This barrel carries all the lens cells of a microscope objective and slides back 2 mm when a slide hits the nose. Datum: its forward stop shoulder.

**Ahead**
- Stop ring, bore 15.2, 3 long. Free room to 4.8.
- Front cell: 12.99 flange held from in front at 3.2, with an 11.9 nose passing on.

**Behind**
- Brass body bore, 17, from 1.0 to 35.7.
- Cells, 12.99, stacked back to 28.5, needing 0.01 play; then a 14 x 0.5 lock ring, 3.5 long.
- Rear cover's stop face at 37.
- M1.6 x 2 guide screw at 16.9: head 3 wide and 1.1 high, reaching past 8.5 from the axis but not 9.6. The cell under it has an 11 waist from 14.9 to 18.9, as room for the tip.
- Sideways access to a loose cell at 5.9, through four 2 mm body holes, 45 degrees off the screw.

Push: 100 N rearward, through the lock ring. No lubricant. 20,000 a year.

Lenses must stay true to the slide, so the 13 mm cell bore and the 16.96 mm sliding diameter are turned in one chucking. The material is brass C360, which expands with the body. Bare brass would gall on brass, so the outside gets 3 micrometres of nickel. The cell bore is masked, because plating there would use up most of the 0.01 mm play.

The rear face lies 35 mm behind the shoulder, which gives the 2 mm stroke. Only two lands slide: 20.5 mm at the rear and 3.5 mm at the front. Between them a 15 mm waist leaves a 1 mm wall. At the front, a 1 mm lip with a 12 mm bore holds the front cell's flange.

The guide screw sits on a 4 mm spot face 8.3 mm from the axis. This leaves 1.8 mm of wall for its thread and puts the head's top at 9.4 mm. The tip stands 0.2 mm inside the cell bore, where the cell's waist clears it by 0.8 mm. Four 1.5 mm holes reach the loose cell.

The part in CadQuery (millimetres):

```python
"""Inner barrel. It is drawn forward from its rear face, with the stop shoulder, the brief's datum, at 35.

Names in _Z count from the objective's rear face instead, 6 mm further back.
"""

import math
import cadquery as cq

BARREL_D, TIP_Z = 24, 49.2
EDGE = 0.2  # broken edges
PLAY = 0.04  # off the barrel's sliding diameter
FINE = 0.5
RELIEF_W, RELIEF_OVER = 1, 0.2  # thread reliefs: width, and diameter over a female thread
COVER_FLANGE = 0.8
COVER_L = 4
BODY_L = 42.7
GUIDE_BORE = 17
RAMP = 1.5  # from a land down to a waist
STOP_THREAD_DEPTH = 2.5
CELL_BORE, LIP_T, LIP_BORE, INNER_NECK_D = 13, 1, 12, 15
INNER_WAIST_D, INNER_WAIST_FROM, INNER_WAIST_TO = 15, 20.5, 31.5
LOCK_THREAD, LOCK_THREAD_DEPTH = 14, 7
CENTRING_HOLES, CENTRING_D, CENTRING_ANGLE, CENTRING_RISE = 4, 1.5, 45, 1
STROKE = 2
SCREW_D = 1.6
SCREW_SEAT = 8.3
SPOT_FACE_D = 4
FRONT_L = 7.5
FRONT_FLANGE = 2.5
NEST_FLOOR = 1.7
SHIM_T = 0.1
MENISCUS_L = 2
DOUBLET_L = 4.8
TRIPLET_L = 6.5
FIELD_L = 6
REAR_L = 8
BODY_Z = COVER_FLANGE
FRONT_Z = TIP_Z - FRONT_L
INNER_Z = COVER_L + STROKE  # pushed right in, the barrel stands on the rear cover
STOP_Z = BODY_Z + BODY_L - STOP_THREAD_DEPTH
SHIM_Z = TIP_Z - NEST_FLOOR - SHIM_T
MENISCUS_Z = SHIM_Z - MENISCUS_L
DOUBLET_Z = MENISCUS_Z - DOUBLET_L
TRIPLET_Z = DOUBLET_Z - TRIPLET_L
FIELD_Z = TRIPLET_Z - FIELD_L
REAR_Z = FIELD_Z - REAR_L
SCREW_Z = REAR_Z + REAR_L / 2
CENTRING_Z = TRIPLET_Z + CENTRING_RISE
INNER_L, INNER_NECK_AT = FRONT_Z + FRONT_FLANGE + LIP_T - INNER_Z, STOP_Z - INNER_Z
INNER_D = GUIDE_BORE - PLAY
SCREW_AT = SCREW_Z - INNER_Z
CELL_LEAD_IN = (LOCK_THREAD - FINE - CELL_BORE) / 2  # from the thread's core down to the cell bore


def turned(*corners):
    """A turned shape, from the axis out through its (diameter, height) corners and back."""
    points = [(0, corners[0][1]), *[(d / 2, z) for d, z in corners], (0, corners[-1][1])]
    return cq.Workplane("XZ").polyline(points).close().revolve(360, (0, 0), (0, 1))


def bore(d, start, end):
    return cq.Workplane("XY", origin=(0, 0, start)).circle(d / 2).extrude(end - start)


def female_thread(d, depth):
    """A fine thread in the rear face, and its relief."""
    return bore(d, 0, depth).union(bore(d + RELIEF_OVER, depth, depth + RELIEF_W))


def centring_holes(piece, d, height):
    hole = cq.Workplane("YZ", origin=(0, 0, height)).circle(d / 2).extrude(BARREL_D / 2)
    for i in range(CENTRING_HOLES):
        piece = piece.cut(hole.rotate((0, 0, 0), (0, 0, 1), CENTRING_ANGLE + i * 360 / CENTRING_HOLES))
    return piece


def rims(piece, *corners):
    """The round edges at these (diameter, height) corners."""
    return piece.edges("%CIRCLE").filter(
        lambda edge: any(math.dist((2 * edge.radius(), edge.Center().z), corner) < 1e-3 for corner in corners))


barrel = turned(
    (INNER_D, 0), (INNER_D, INNER_WAIST_FROM), (INNER_WAIST_D, INNER_WAIST_FROM + RAMP),
    (INNER_WAIST_D, INNER_WAIST_TO - RAMP), (INNER_D, INNER_WAIST_TO), (INNER_D, INNER_NECK_AT),
    (INNER_NECK_D, INNER_NECK_AT), (INNER_NECK_D, INNER_L))
barrel = rims(barrel, (INNER_D, 0), (INNER_D, INNER_NECK_AT), (INNER_NECK_D, INNER_L)).chamfer(EDGE)
barrel = (
    barrel
    .cut(bore(LIP_BORE, 0, INNER_L))
    .cut(bore(CELL_BORE, 0, INNER_L - LIP_T))
    .cut(female_thread(LOCK_THREAD, LOCK_THREAD_DEPTH))
)
barrel = rims(barrel, (CELL_BORE, LOCK_THREAD_DEPTH + RELIEF_W)).chamfer(CELL_LEAD_IN)
barrel = (
    barrel
    .copyWorkplane(cq.Workplane("YZ", origin=(INNER_D / 2, 0, 0)))
    .pushPoints([(0, SCREW_AT)])
    .cboreHole(SCREW_D, SPOT_FACE_D, INNER_D / 2 - SCREW_SEAT, INNER_D / 2)
)
barrel = centring_holes(barrel, CENTRING_D, CENTRING_Z - INNER_Z)

result = barrel
```
